Anyone who wants a robotic mower to stop must be able to hit one large control without aiming. It works two sensors through a closed panel; either one stops the mower once the magnet's field is no longer that of the button at rest.

Datum: panel surface at the button's centre, x across, z up.

- Bezel opening 112.5 x 48.5, its lower edge chamfered 0.5 to clear the radius above the button's flange; bezel underside at z 20.5, top at z 23.
- Two fixed pegs at x ±39, 4.5 mm at the foot, slightly tapered, up to z 23.
- A spring round each: 11 outside, 9.4 inside, 52 free, 0.34 N/mm.
- Magnet 10 x 5 on the centre line, lower face at z 6.5 at rest and 0.5 when pressed.
- Travel 6 mm; a push on either end must work.
- A lid's edge can come within 27.5 mm ahead of centre.
- It may carry the mower's 88 N when turned over.
- Rain and sun. 20,000 a year.

The cap fills the bezel at 112 x 48 mm, so a palm finds it. Its top stands at z 45 with wide bevels. Red ASA holds its colour outdoors; the wall is 2.5 mm.

A flange 116 x 52 mm under the bezel keeps the button captive and sets its rest height. Two tubes slide on the pegs with about 1.1 mm of play. That is loose on purpose: the button can rock, and a push on one end doesn't jam it. The far end then stays up under the bezel, 58 mm from the centre. With the near tube down on the panel the magnet would sink 6 × 58/97 = 3.6 mm, but the tube's play is used up first: about 1 mm over 21 mm of peg allows a slope of 0.048, so the magnet sinks freely by only 58 × 0.048 = 2.8 mm. The sensors must trip well before that.

The springs sit round the tubes and press under the cap at z 42.5. Each is compressed 9.5 mm at rest, so the pair gives 6.5 N, rising to 10.5 N at full travel.

The tubes end at z 6 and land on the panel after 6 mm. They take the 88 N on about 42 mm² together, or 2 MPa, and the magnet's holder stays 0.5 mm clear. The holder is a third tube on the centre line.

The tool parts under the flange, where the line is hidden by the bezel.

The part in FreeCAD (millimetres):

```python
"""Stop button. Heights count from the ground: the panel, z 0 in the brief, is at PANEL_Z."""

import math
import FreeCAD as App
import Part
from FreeCAD import Vector

SIDES = (-1, 1)
THIN_CORNER_R = 1.2
ROOT_R = 0.7
PANEL_Z = 209
STOP_PLAN = (112, 48, 6)
STOP_TOP = 254
STOP_BEVEL = (8.5, 9)
STOP_TRAVEL = 6
BEZEL_Z = 232
STOP_POST_X = 39
MAGNET = (10, 5)


def rounded(width, length, radius, z, inset=0.0):
    """A closed outline with round corners, moved in by inset."""
    r = radius - inset
    x, y = width / 2 - radius, length / 2 - radius
    bends = []
    for i, j, start in ((-1, -1, 180), (1, -1, 270), (1, 1, 0), (-1, 1, 90)):
        angles = [math.radians(start + a) for a in (0, 45, 90)]
        bends.append([Vector(i * x + r * math.cos(a), j * y + r * math.sin(a), z) for a in angles])
    edges = []
    for bend, after in zip(bends, bends[1:] + bends[:1]):
        edges.append(Part.Arc(*bend).toShape())
        edges.append(Part.LineSegment(bend[2], after[0]).toShape())
    return Part.Wire(edges)


def post(d, start, end, x=0.0, y=0.0, draft=0.0):
    """A round pin or hole, d across at start; it narrows by the draft toward end."""
    height = end - start
    return Part.makeCone(d / 2, d / 2 - height * math.tan(math.radians(draft)), height, Vector(x, y, start))


def at_level(edges, z):
    return [e for e in edges if all(abs(p.z - z) < 0.01 for p in e.discretize(3))]


def softened(body, z, radius):
    """The body with its edges at that height rounded."""
    return body.makeFillet(radius, at_level(body.Edges, z))


def stop_cap(inset):
    steps = (
        (BEZEL_Z - 4.5 - inset, 0),
        (STOP_TOP - STOP_BEVEL[1] - inset * 0.4, 0.5),
        (STOP_TOP - inset, STOP_BEVEL[0] - inset * 0.6),
    )
    outlines = [rounded(*STOP_PLAN[:2], 8 + max(step - 3, 0), z, inset + step) for z, step in steps]
    return Part.makeLoft(outlines, True, True)


foot = PANEL_Z + STOP_TRAVEL

flange = Part.Face(rounded(STOP_PLAN[0] + 4, STOP_PLAN[1] + 4, 10, BEZEL_Z - 4.5)).extrude(Vector(0, 0, 2))
button = stop_cap(0).fuse(flange).removeSplitter()

# the root of the cap on its flange, not the flange's outer edge
root = [
    e for e in at_level(button.Edges, BEZEL_Z - 2.5)
    if all(abs(v.X) < STOP_PLAN[0] / 2 + 1 and abs(v.Y) < STOP_PLAN[1] / 2 + 1 for v in e.Vertexes)
]
button = button.makeFillet(ROOT_R, root)

hollow = softened(stop_cap(2.5), STOP_TOP - 2.5, THIN_CORNER_R)
hollow = softened(hollow, STOP_TOP - STOP_BEVEL[1] - 1, THIN_CORNER_R)
button = button.cut(hollow)

# guide tubes, loose enough for it to rock, and the magnet's holder
posts = [post(8, foot, STOP_TOP - 1, s * STOP_POST_X, 0, -0.6) for s in SIDES]
posts.append(post(MAGNET[0] + 3.4, foot + 0.5, STOP_TOP - 1, draft=-0.6))
button = button.multiFuse(posts).removeSplitter()

# the root of the magnet's holder
middle = Vector(0, 0, STOP_TOP - 2.5)
root = [e for e in at_level(button.Edges, STOP_TOP - 2.5) if e.CenterOfMass.distanceToPoint(middle) < 1]
button = button.makeFillet(ROOT_R, root)

for s in SIDES:
    button = button.cut(post(5.5, foot - 1, STOP_TOP - 2.5, s * STOP_POST_X, 0, 0.5))
    button = button.cut(post(6.1, foot, foot + 1, s * STOP_POST_X, 0, 30))
button = button.cut(post(MAGNET[0] + 0.25, foot, foot + 0.5 + MAGNET[1] + 0.0, draft=0.7))
button = button.cut(softened(post(MAGNET[0] - 0.8, foot, STOP_TOP - 2.5, draft=0.7), STOP_TOP - 2.5, ROOT_R))

result = button
Part.show(result)
```
